This piece carries a spraying robot's turning upper body and encloses its incoming cables in a dusty booth; 200 are needed a year. From the centre of its mounting face (x forward, y left, z up) it meets four M16 screws on a 380 mm square, 10 mm dowels at (150, 150) and (−150, −150), a reducer's 160 mm hub at z = 140 with nine M12 screws on 132 mm, a 74 mm tube spigot from below, a 32 mm stop pin at x = 160 seated from z = 95 down, a 180 × 94 mm socket plate at x = −205 and an 84 × 94 mm battery cover at y = −205, both centred at z = 56. The tube's flange takes four M5 screws on 86 mm. On the diagonals stand four M6 guard pillars, 182 mm from the axis, and four M12 lifting eyebolts, 233 mm from it, all seated at z = 26. An M5 earth stud stands on top behind the socket plate, and an M6 screw from below at (0, 112, 65) holds the cables' clips. It takes 2,200 N m of drive torque, 9,000 N m of tilting and 60 kN across the pin, 60 mm above its seat, and must let the reducer's grease be drained.

Heavy local loads and a hollow inside call for a casting. Ductile iron gives stiffness cheaply, survives the stop's blow, and suits sand moulds at 200 a year.

A bell with walls of about 10 mm spreads the tilting moment from the reducer to four corner feet, where the worst screw sees 9,000/(√2 × 0.38) = 17 kN. The roof is 22 mm thick under the reducer's screws, with a 4 mm deep pilot.

The stop pin gets a seat 65 mm deep, twice its diameter, in a solid boss with 10 mm of metal under it. A 152 × 64 mm window opens the cable room behind the socket plate. The battery has a closed pocket, 39 mm deep, so opening it exposes no other wiring.

One dowel enters a hole and the other a slot, so the spacing of the two needn't be exact. A plugged drain leads out from the tube's bore, above the socket box. Draft is 1.5°, and the faces that mate are machined.

The model, in CadQuery:

```python
"""Base. Heights are measured from the floor, so the mounting face, the brief's z = 0, lies at z = 20 here."""

from math import acos, atan2, cos, degrees, hypot, radians, sin, sqrt
import cadquery as cq

PLATE_T = 20
WAY = {"+X": (1, 0, 0), "-X": (-1, 0, 0), "+Y": (0, 1, 0), "-Y": (0, -1, 0), "+Z": (0, 0, 1), "-Z": (0, 0, -1)}
FACING = {"+X": "YZ", "-X": "ZY", "+Y": "ZX", "-Y": "XZ", "+Z": "XY", "-Z": "YX"}  # the plane whose normal looks that way
PITCH = {3: 0.5, 4: 0.7, 5: 0.8, 6: 1, 8: 1.25, 10: 1.5, 12: 1.75, 16: 2}
CLEAR = {3: 3.4, 4: 4.5, 5: 5.5, 6: 6.6, 8: 9, 10: 11, 12: 13.5, 16: 18}
LEAD_IN = 0.5  # chamfer on seats, spigots and shaft ends
STOCK = 3  # on the machined faces of castings
DRAFT, BLEND = 1.5, 4  # of castings: degrees, and the radius where a boss meets a wall
PLUG_M = 10
PLUG_PITCH = 1
DOWEL_SLIP = 0.03
DOWEL_FLOAT = 1  # where a pilot or another dowel already locates the next piece, it stands in a slot, and may lie this much nearer to that or further
MARK_W, MARK_DEPTH, MARK_L = 2, 1, 6  # at an axis's zero, a blade gauge drops into a notch in one link's rim and one in the reducer's case, which is dowelled to the other link
EYE_M, EYE_THREAD, EYE_FACE = 12, 24, 32  # threads for DIN 580 eyebolts of 340 kg each, which come out before the robot's cloth dust cover goes on


class Holes:
    """kind: drill, tap, tap through, ream, seat (H7), recess or slot; way: where their mouths look; along: how a slot runs"""

    def __init__(self, name, kind, d, depth, way, places, pitch=None, along=None):
        self.name, self.kind, self.d, self.depth = name, kind, d, depth
        self.way, self.places, self.pitch, self.along = way, places, pitch, along


def at(point, way="+Z"):
    return cq.Location(cq.Plane.named(FACING[way], point))


def polar(r, angle):
    return r * cos(radians(angle)), r * sin(radians(angle))


def circle_of(pcd, count, first=0, z=0):
    """The points of a bolt circle about z."""
    return [(*polar(pcd / 2, first + 360 * k / count), z) for k in range(count)]


def shifted(points, way, by):
    return [tuple(a + by * b for a, b in zip(p, WAY[way])) for p in points]


def turned(outside, rounds=0):
    """The solid within an outline (r, z) about z; rounds blends the corners of a cast outline."""
    z0, z1 = outside[0][1], outside[-1][1]
    profile = cq.Sketch().polygon([(0, z0), *outside, (0, z1), (0, z0)])
    if rounds:
        corners = cq.selectors.BoxSelector((0.1, z0 + 0.1, -1), (1000, z1 - 0.1, 1))
        profile = profile.vertices(corners).fillet(rounds)
    return cq.Workplane("XZ").placeSketch(profile).revolve(360, (0, 0, 0), (0, 1, 0))


def hull(plane, circles):
    """The outline round circles (x, y, r) that are listed anticlockwise."""
    leave = [degrees(atan2(b[1] - a[1], b[0] - a[0]) - acos((a[2] - b[2]) / hypot(b[0] - a[0], b[1] - a[1]))) for a, b in zip(circles, circles[1:] + circles[:1])]

    def on(c, angle):
        x, y = polar(c[2], angle)
        return c[0] + x, c[1] + y

    outline = plane.moveTo(*on(circles[0], leave[-1]))
    for k, c in enumerate(circles):
        middle = leave[k - 1] + (leave[k] - leave[k - 1]) % 360 / 2
        outline = outline.threePointArc(on(c, middle), on(c, leave[k]))
        outline = outline.lineTo(*on(circles[(k + 1) % len(circles)], leave[k]))
    return outline.close()


def hole_outline(holes):
    """Radius against depth. A blind thread ends in a core hole three pitches deeper."""
    r, pitch = holes.d / 2, holes.pitch or PITCH.get(holes.d)
    mouth = [(r, 0)] if holes.kind not in ("seat", "ream") else [(r, -LEAD_IN), (r + LEAD_IN, 0)]
    core = [(r - pitch / 2, -holes.depth - 3 * pitch), (r - pitch / 2, -holes.depth)] if holes.kind == "tap" else []
    return core + [(r, -holes.depth)] + mouth


def slot_room(slot):
    inward = tuple(-w for w in WAY[slot.way])
    mouth = cq.Plane(slot.places[0], slot.along, inward)
    wide = slot.d + 2 * LEAD_IN
    room = cq.Workplane(mouth).slot2D(2 * DOWEL_FLOAT + slot.d, slot.d).extrude(slot.depth)
    lead_in = cq.Workplane(mouth).slot2D(2 * DOWEL_FLOAT + wide, wide).extrude(2 * LEAD_IN, taper=45)
    return room.union(lead_in)


def cut_holes(body, table):
    for holes in table:
        if holes.kind == "slot":
            body = body.cut(slot_room(holes))
        else:
            cutter = turned(hole_outline(holes)).val()
            body = body.cut(cq.Workplane().newObject([cutter.moved(at(p, holes.way)) for p in holes.places]))
    return body


def dowel_slot(name, d, depth, way, point, toward):
    return Holes(name, "slot", d + DOWEL_SLIP, depth, way, [point], along=tuple(b - a for a, b in zip(point, toward)))


def eye_holes(way, points, sunk, through=0):
    """Threads for eyebolts, under spot faces that lie sunk below these points; through is the thickness that is left, if the tap passes it."""
    return [Holes("spot faces for eyebolts", "recess", EYE_FACE, sunk, way, points), Holes("eyebolts", "tap through" if through else "tap", EYE_M, through or EYE_THREAD, way, shifted(points, way, -sunk))]


def cut_mark(body, rim):
    """Cuts a zero notch along x, where it crosses the rim."""
    return body.cut(cq.Workplane(origin=rim).slot2D(2 * MARK_L + MARK_W, MARK_W).extrude(-MARK_DEPTH))


SQUEEZED = 0.8
CYCLO_OUT, CYCLO_OUT_PCD, CYCLO_OUT_COUNT, CYCLO_OUT_SCREW, CYCLO_BORE = 160, 132, 9, 12, 73  # reducer 1: cycloidal reducer, hollow, size 100C, 36.75 to 1, 980 N m
CYCLO_PILOT = 4
RING_CORD = 2.5
CLIP_M = 6
FOOT_SQUARE, FOOT_R, FOOT_T, FOOT_M = 380, 30, 28, 16
BASE_Z, CARRIER_Z, BASE_TOP_T = PLATE_T, 160, 22  # mounting face, seat of reducer 1, wall under it
BASE_TOP = CARRIER_Z + CYCLO_PILOT
BELL = [(168, BASE_Z - STOCK), (166, 70), (146, 120), (110, 154), (94, BASE_TOP + STOCK)]
BELL_ROOM = [(157, BASE_Z - STOCK), (156, 68), (137, 114), (116, 135), (90, CARRIER_Z - BASE_TOP_T - STOCK)]
BOX_X, BOX_W, BOX_TOP = -205, 184, 126  # connector box
WINDOW_W, WINDOW_H, WINDOW_Z = 152, 64, 76
PANEL_SCREWS = [(y, z) for y in (-82, 0, 82) for z in (-40, 40)]
EARTH_STUD, EARTH_FACE, EARTH_SINK = (-175, -60, BOX_TOP), 12, 0.5  # in the casting, on a bare spot face
COVER_W, POCKET_W, POCKET_H, POCKET_DEPTH = 84, 56, 70, 39
COVER_SCREWS, LEAD_WAY, LEAD_WAY_D = [(x, z) for x in (-35, 35) for z in (-40, 40)], (18, 24), 8
WAIST_STOP_R = 160
WAIST_STOP_Z = 115
STOP_PIN_D = 32
STOP_PIN_SUNK = 65
STOP_PIN_BOSS = 34
STOP_PAD_D, STOP_PAD_DEPTH, STOP_PIN_GROOVE, STOP_PIN_M = 42, 15, (29, -45, -39), 5  # a set screw in the groove keeps the pin in
STOP_SCREW_Z = WAIST_STOP_Z + sum(STOP_PIN_GROOVE[1:]) / 2
TUBE_PCD = 86
TUBE_Z, TUBE_WAY = CARRIER_Z - BASE_TOP_T, CYCLO_BORE + 1
CARRIER_RING = 80  # an O-ring under reducer 1 keeps the grease from its screws
DRAIN_X, DRAIN_Z, DRAIN_RIB_W, DRAIN_RIB_TOP, DRAIN_THREAD = -122, 151, 28, 162, 11
BASE_CLIP, BASE_CLIP_BOSS = (0, 112, 85), 11  # two clips under this boss hold the harness's fixed end
PILLAR_R = 182
PILLAR_M = 6
PILLAR_STUD = 10
PILLAR_FACE = 16
BASE_EYE_R, FOOT_SINK = 233, 2  # the robot is lifted by an eyebolt in each foot; depth of the spot faces there
FOOT_FACE = BASE_Z + FOOT_T - FOOT_SINK
DOWEL_D = 10
DOWEL_DEPTH = 14
BASE_MARK = (BELL[-1][0] + 2, 0, BASE_TOP)


def feet(z):
    return circle_of(FOOT_SQUARE * sqrt(2), 4, 45, z)


def on_feet(r, z):
    return circle_of(2 * r, 4, 45, z)


def base_dowels(z):
    return [(side * 150, side * 150, z) for side in (1, -1)]


BASE_HOLES = [
    Holes("spot faces for the base screws", "recess", 36, FOOT_SINK, "+Z", feet(BASE_Z + FOOT_T)),
    Holes("base screws", "drill", CLEAR[FOOT_M], FOOT_T - FOOT_SINK, "+Z", feet(FOOT_FACE)),
    *eye_holes("+Z", on_feet(BASE_EYE_R, BASE_Z + FOOT_T), FOOT_SINK, FOOT_T - FOOT_SINK),
    Holes("spot faces for the pillars", "recess", PILLAR_FACE, FOOT_SINK, "+Z", on_feet(PILLAR_R, BASE_Z + FOOT_T)),
    Holes("pillars", "tap", PILLAR_M, PILLAR_STUD + 2, "+Z", on_feet(PILLAR_R, FOOT_FACE)),
    Holes("pilot of reducer 1", "seat", CYCLO_OUT, CYCLO_PILOT, "+Z", [(0, 0, BASE_TOP)]),
    Holes("O-ring under reducer 1", "recess", CARRIER_RING + 2 * RING_CORD, SQUEEZED * RING_CORD, "+Z", [(0, 0, CARRIER_Z)]),
    Holes("bore for the cable tube", "seat", TUBE_WAY, BASE_TOP_T, "-Z", [(0, 0, TUBE_Z)]),
    Holes("screws of reducer 1", "drill", CLEAR[CYCLO_OUT_SCREW], BASE_TOP_T, "+Z", circle_of(CYCLO_OUT_PCD, CYCLO_OUT_COUNT, 0, CARRIER_Z)),
    Holes("pad for the stop pin", "recess", STOP_PAD_D, STOP_PAD_DEPTH, "+Z", [(WAIST_STOP_R, 0, WAIST_STOP_Z + STOP_PAD_DEPTH)]),
    Holes("seat of the stop pin", "seat", STOP_PIN_D, STOP_PIN_SUNK, "+Z", [(WAIST_STOP_R, 0, WAIST_STOP_Z)]),
    Holes("spot face for the earth stud", "recess", EARTH_FACE, EARTH_SINK, "+Z", [EARTH_STUD]),
    Holes("earth stud", "tap", 5, 10, "+Z", shifted([EARTH_STUD], "-Z", EARTH_SINK)),
    Holes("face for the harness clips", "recess", 2 * BASE_CLIP_BOSS + 4, STOCK, "-Z", shifted([BASE_CLIP], "-Z", STOCK)),
    Holes("harness clips", "tap", CLIP_M, 13, "-Z", [BASE_CLIP]),
    Holes("face for the screw heads", "recess", 160, STOCK + 1, "-Z", [(0, 0, TUBE_Z - STOCK - 1)]),
    Holes("cable tube screws", "tap", 5, 11, "-Z", circle_of(TUBE_PCD, 4, 45, TUBE_Z)),
    Holes("first dowel", "ream", DOWEL_D + DOWEL_SLIP, DOWEL_DEPTH, "-Z", base_dowels(BASE_Z)[:1]),
    dowel_slot("slot for the second dowel", DOWEL_D, DOWEL_DEPTH, "-Z", *base_dowels(BASE_Z)[::-1]),
    Holes("connector plate screws", "tap", 5, 12, "-X", [(BOX_X, y, WINDOW_Z + z) for y, z in PANEL_SCREWS]),
    Holes("battery cover screws", "tap", 5, 12, "-Y", [(x, BOX_X, WINDOW_Z + z) for x, z in COVER_SCREWS])]
BASE_PORTS = [Holes("drain", "drill", PLUG_M - PLUG_PITCH, 1 - DRAIN_X - TUBE_WAY / 2, "-X", [(DRAIN_X, 0, DRAIN_Z)]),
              Holes("drain plug", "tap", PLUG_M, DRAIN_THREAD, "-X", [(DRAIN_X, 0, DRAIN_Z)], PLUG_PITCH),
              Holes("stop pin screw", "tap through", STOP_PIN_M, STOP_PIN_BOSS - STOP_PIN_GROOVE[0] / 2, "+X", [(WAIST_STOP_R + STOP_PIN_BOSS, 0, STOP_SCREW_Z)]),
              Holes("way for the cell's lead", "drill", LEAD_WAY_D, 30, "-Y", [(LEAD_WAY[0], BOX_X + POCKET_DEPTH, WINDOW_Z + LEAD_WAY[1])])]


def foot_outline(x, y):
    return [(x / 2, y / 2, 62), (x, y, FOOT_R)]


def rounded_box(x0, x1, width, r, z0, z1):
    """A cast box that lies along x, with draft from z0."""
    outline = cq.Sketch().rect(x1 - x0, width).vertices().fillet(r)
    return cq.Workplane(origin=((x0 + x1) / 2, 0, z0)).placeSketch(outline).extrude(z1 - z0, taper=DRAFT)


def foot_meets_bell(edge):
    c = edge.Center()
    return edge.geomType() != "LINE" and BASE_Z < c.z < BASE_Z + FOOT_T + 1 and 150 < hypot(c.x, c.y) < 180


def base_casting():
    parting = BASE_Z - STOCK
    casting = turned(BELL, rounds=30)
    for x, y, _ in feet(0):
        casting = casting.union(hull(cq.Workplane(origin=(0, 0, parting)), foot_outline(x, y)).extrude(FOOT_T + STOCK, taper=DRAFT))
    casting = casting.edges().filter(foot_meets_bell).fillet(1.5 * BLEND)
    for turn, width in ((0, BOX_W), (90, COVER_W + 4)):
        box = rounded_box(BOX_X - STOCK - 4, -72, width + 8, 8, parting, BOX_TOP)
        casting = casting.union(box.rotate((0, 0, 0), (0, 0, 1), turn))
    casting = casting.union(rounded_box(DRAIN_X, -72, DRAIN_RIB_W, BLEND, BOX_TOP, DRAIN_RIB_TOP))
    stop_boss = (
        cq.Workplane(origin=(WAIST_STOP_R, 0, parting))
        .circle(STOP_PIN_BOSS)
        .extrude(WAIST_STOP_Z - BASE_Z + 2 * STOCK, taper=DRAFT)
    )
    return casting.union(stop_boss)


def base_cores(print_length=1):
    """The room in the bell with the window of the connector box, and the pocket for the cell."""
    room = turned([(BELL_ROOM[0][0], BELL_ROOM[0][1] - print_length), *BELL_ROOM[1:]], rounds=20)
    tube = (
        cq.Workplane(origin=(0, 0, TUBE_Z - 10))
        .circle(TUBE_WAY / 2 - STOCK)
        .extrude(BASE_TOP + STOCK + print_length - TUBE_Z + 10)
    )
    outer = BOX_X - STOCK - 4 - print_length
    window = (
        cq.Workplane(origin=((outer - 100) / 2, 0, WINDOW_Z))
        .box(-100 - outer, WINDOW_W, WINDOW_H)
        .edges("|X").fillet(8)
    )
    stop_column = (
        cq.Workplane(origin=(WAIST_STOP_R, 0, WAIST_STOP_Z - STOP_PIN_SUNK - 10))
        .circle(STOP_PIN_BOSS - 2)
        .extrude(TUBE_Z - WAIST_STOP_Z + STOP_PIN_SUNK + 10)
    )
    clip_boss = turned([(BASE_CLIP_BOSS, -STOCK), (BASE_CLIP_BOSS + 4, TUBE_Z - BASE_CLIP[2])]).translate(BASE_CLIP)
    core = room.union(tube).union(window).cut(stop_column).cut(clip_boss)

    inner = BOX_X + POCKET_DEPTH
    pocket = (
        cq.Workplane(origin=(0, (outer + inner) / 2, WINDOW_Z))
        .box(POCKET_W, inner - outer, POCKET_H)
        .edges("|Y").fillet(8)
    )
    return [core, pocket]


base = base_casting()
for core in base_cores():
    base = base.cut(core)
base = base.intersect(cq.Workplane(origin=(0, 0, BASE_Z)).rect(1600, 1600).extrude(BASE_TOP - BASE_Z))
base = base.cut(cq.Workplane(origin=(BOX_X - 10, 0, 70)).box(20, BOX_W + 30, 140))
base = base.cut(cq.Workplane(origin=(0, BOX_X - 10, 70)).box(BOX_W + 30, 20, 140))
base = cut_holes(base, BASE_HOLES + BASE_PORTS)
base = cut_mark(base, BASE_MARK)

result = base
```
